- Two of these carry half of a cutter's thrust from its hook into a side plate, across a guide rail clamped between them.
- Each dowel: 41 kN of shear at both joint faces.
- Holes, all reamed to 16.00 mm, measured from the hook's face: 20 mm deep into the hook; through the rail, 30 mm; 14 mm deep into the plate.
- The three pieces are drilled apart, and the plate must also line up with two fit bolts.
- Rail and plate come off for service; the dowel should stay in the hook.
- Sea water and grease. 40 a year.

Three pieces drilled apart won't line up on one tight pin, so each length has its own fit. The first 20 mm is 16.03 mm, pressed into the hook, where it stays. The next 30 mm is 15.97, close in the rail. The last 13 mm is 15.92, which lets the plate settle on its bolts as well.

The thinnest length sets the stress: 41,000 / 199 = about 206 MPa. Stainless 420 hardened to 35 HRC carries that at roughly 0.4 of its shear yield.

The total is 63 mm, 1 mm short of the plate's reamed depth, so the dowel never holds the joint open. It is turned plain, hardened, then ground to the three diameters. The steps are too small to see but easy to grind. Both ends have 1 mm chamfers.

The model, in CadQuery:

```python
"""Shear dowel. It stands on z = 0 with the end that is pressed into the hook (the jaw); the hook's face is at z = 20."""

import cadquery as cq

CHAMFER = 1
DOWEL_FIT = 0.03  # a dowel ground so much over its hole's size grips, so much under slips in
PATTERN_PLAY = 0.08  # on pins that share one pattern of reamed holes, so that pieces made apart go together
TONGUE_W = 47
CHANNEL_W = 13
RAIL_T = (TONGUE_W + CHANNEL_W) / 2
SHEAR_D, SHEAR_IN_JAW, SHEAR_IN_PLATE = 16, 20, 13
SHEAR_L = SHEAR_IN_JAW + RAIL_T + SHEAR_IN_PLATE
SHEAR_SEATS = [(0, SHEAR_IN_JAW, SHEAR_D + DOWEL_FIT), (SHEAR_IN_JAW, SHEAR_L - SHEAR_IN_PLATE, SHEAR_D - DOWEL_FIT),
               (SHEAR_L - SHEAR_IN_PLATE, SHEAR_L, SHEAR_D - PATTERN_PLAY)]

dowel = cq.Workplane("XY")
for start, end, d in SHEAR_SEATS:
    dowel = dowel.copyWorkplane(cq.Workplane("XY", origin=(0, 0, start))).circle(d / 2).extrude(end - start)

result = dowel.faces("<Z or >Z").edges().chamfer(CHAMFER)
```
